When no tool is plugged in, the accessory socket on an underwater drone's deck has to be closed against water at 35 bar, by hand and often with wet fingers. From the foot of its thread, the socket has 10 mm of M20 x 1.5 male thread, then a plain 18 mm nose that ends at 14 mm, with a 12 x 1.5 mm O-ring set in the end face. The drone's top cover surrounds the socket, 0.5 mm below the foot of the thread, and the closure must not bear on it. A fixed 8 mm bar stands upright 29 mm from the socket's axis, and must not stop the closure from being turned. The socket is anodised aluminium and sees salt water; 300 closures are needed a year.

Pressure helps here: on a 16 mm circle, 3.5 MPa pushes the closure onto the nose with about 0.7 kN. The thread only has to seat the O-ring, so plastic is enough. I turn the cap from black acetal, which neither corrodes nor seizes on the anodised thread.

The thread runs 10 mm deep, followed by a 20.4 mm relief down to a flat floor at 14 mm. The floor lands on the nose before the rim reaches anything, so the O-ring's squeeze is set by the socket's groove and not by how hard someone turns. The floor is 4.5 mm thick and lies on the nose, so it hardly bends.

The outside is 29 mm across, which leaves 10 mm to the upright bar. Eight milled flutes, 1.2 mm deep, give wet fingers a hold and leave 3.3 mm of wall over the thread. A short post stands on top.

CAD program (CadQuery, mm):

```python
"""Mount cap."""

import cadquery as cq

FLUTES = 8
FLUTE_R = 6
FLUTE_DEPTH = 1.2

PORT_CAP_R, PORT_CAP_THREAD, PORT_CAP_DEPTH = 14.5, 10, 14
PORT_CAP = [(PORT_CAP_R - 0.5, 0), (PORT_CAP_R, 0.5), (PORT_CAP_R, 17), (13, 18.5), (5, 18.5), (5, 22), (4, 23)]

piece = (
    cq.Workplane("XZ")
    .polyline([(0, PORT_CAP_DEPTH), (10.2, PORT_CAP_DEPTH), (10.2, PORT_CAP_THREAD), (10, PORT_CAP_THREAD), (10, 0), *PORT_CAP, (0, PORT_CAP[-1][1])])
    .close()
    .revolve(360, (0, 0), (0, 1))
)
flutes = (
    cq.Workplane("XY")
    .polarArray(PORT_CAP_R + FLUTE_R - FLUTE_DEPTH, 0, 360, FLUTES)
    .circle(FLUTE_R)
    .extrude(PORT_CAP[-1][1])
)

result = piece.cut(flutes)
```
